A robot's laser scanner looks out through a horizontal slot round its front. We need the slot's lower surface together with the nose below it.

Datum: middle of the front face; heights from the floor, in mm.

- Slot surface at 204. The nose reaches down to 104.
- Side walls: inner faces 178.5 from the middle. They turn round the front corners with a 15 outside radius and end 140 from the middle, flush with the nose.
- The slot's back wall stands on this part. Its front face is 79 wide, 105 behind the datum, then runs back at 45 degrees to the sides. It is 1.5 thick and is welded along its foot.
- Scanner: 70 diameter, axis 57 behind the datum, inserted from below.
- Ultrasonic sensor: face 80 × 32, flush in the nose, centre at 128.
- Wiped with disinfectant; light knocks from furniture.
- 200 a year.

Floor and nose meet in a straight edge, so one sheet with one fold makes both and leaves no seam between them. I use 1.5 mm DC01, laser cut, folded and powder coated with the welded cover.

The nose is 280 mm wide and fills the space between the ends of the side walls. Beyond it, the floor's front corners are rounded to 13.5 mm, the inside of the walls' 15 mm corners, so that the floor can be welded to them from within. The fold begins 3 mm behind the front face, but the walls' inner faces lie 1.5 mm behind it. A floor that ended level with the start of the fold would leave a slit up to 1.5 mm wide and 31 mm long at each corner, where disinfectant runs in. So the floor runs 1.5 mm further forward on both sides of the nose and meets the walls. A relief cut 1 mm wide and 3 mm deep at each end of the fold parts it from the flat floor, and is welded shut along with the walls.

At the back the floor follows the slot wall, including its 45 degree runs, and ends 5 mm behind the wall's front face. With a 1.5 mm wall that leaves a 3.5 mm land for the weld, out of sight.

The scanner's hole is 74 mm, 2 mm clear all round, since the scanner comes up from below and must not touch the cover. The sensor's window is 81 × 33 mm, which gives its face 0.5 mm on each side.

The part in build123d (millimetres):

```python
"""Slot floor. The origin lies on the ground under the robot's middle, 270 behind the front face; y points forward and z up."""

import math
from functools import cache
from build123d import *

WIDTH = 360
LENGTH = 540
SIDE, FRONT = WIDTH / 2, LENGTH / 2
SHEET = 1.5
PLATE = 4
SHOULDER = 2 * SHEET  # outside radius of a fold in the thin gauge
CASTOR_H = 100
SKIRT = CASTOR_H + PLATE
SLOT_LOW = 204
SLOT_END = 26
SLOT_BACK = 165
SLOT_LAND = 5  # how far the floor runs on behind the slot wall's front face
NOSE_R, NOSE_HALF = 15, 140
RELIEF = (1, 3)  # width and depth of the cut at each end of the nose's fold
SONAR, SONAR_Z = (80, 32), 128
LIDAR_Y = 213
LIDAR_D = 70


def folded(*points, t=SHEET, r=None, radii=None):
    """The section of a folded sheet, which lies to the left of the line through the points; r is the inside radius, or radii has one for each fold."""
    line, radii = [Vector(p) for p in points], radii or [r or t] * len(points)
    ways = [(b - a).normalized() for a, b in zip(line, line[1:])]
    lefts = [Vector(-w.Y, w.X) for w in ways]
    far = [p + (a + b) * (t / (1 + a.dot(b))) for p, a, b in zip(line, lefts[:1] + lefts, lefts + lefts[-1:])]
    with BuildSketch() as section:
        Polygon(*line, *far[::-1], align=None)
        for near, other, a, b, radius in zip(line[1:], far[1:], ways, ways[1:], radii):
            outer, inner = (near, other) if a.cross(b).Z > 0 else (other, near)
            fillet(section.vertices().sort_by_distance(outer)[0], radius + t)
            fillet(section.vertices().sort_by_distance(inner)[0], radius)
    return section.sketch


SLOT_CORNER = SIDE - SHEET + SLOT_END - SLOT_BACK  # half the width of the slot wall's middle face


def slot_plan():
    """Plan of the scanner slot's floor: all that lies ahead of the slot wall, and a land behind it."""
    inner, back, shift = SIDE - SHEET, SLOT_BACK - SLOT_LAND, SLOT_LAND * math.sqrt(2)
    with BuildSketch() as plan:
        corner = SLOT_CORNER + SLOT_LAND - shift
        Polygon((0, back), (corner, back), (inner, SLOT_END - shift), (inner, FRONT - SHOULDER), (0, FRONT - SHOULDER), align=None)
        mirror(about=Plane.YZ)
    return plan.sketch


@cache
def make_slot_floor():
    with BuildPart() as floor:
        with BuildSketch(Plane.XY.offset(SLOT_LOW)):
            add(slot_plan())
            with Locations([(s * (NOSE_HALF + SIDE) / 2, FRONT - SHOULDER) for s in (-1, 1)]):  # beside the nose it runs on to the walls
                Rectangle(SIDE - NOSE_HALF, 2 * SHOULDER)
            with Locations([(s * (NOSE_HALF + RELIEF[0] / 2), FRONT - SHEET) for s in (-1, 1)]):  # reliefs, welded shut with the walls
                Rectangle(RELIEF[0], 2 * RELIEF[1], mode=Mode.SUBTRACT)
            with Locations((0, FRONT - SHEET - 200)):
                RectangleRounded(WIDTH - 2 * SHEET, 400, NOSE_R - SHEET, mode=Mode.INTERSECT)
            with Locations((0, LIDAR_Y)):
                Circle(LIDAR_D / 2 + 2, mode=Mode.SUBTRACT)
        extrude(amount=-SHEET)
        with BuildSketch(Plane.YZ):  # the nose
            add(folded((FRONT, SKIRT), (FRONT, SLOT_LOW), (FRONT - 10, SLOT_LOW)))
        extrude(amount=NOSE_HALF, both=True)
        with Locations((0, FRONT, SONAR_Z)):
            Box(SONAR[0] + 1, 10, SONAR[1] + 1, mode=Mode.SUBTRACT)
    return floor.part


result = make_slot_floor()
```
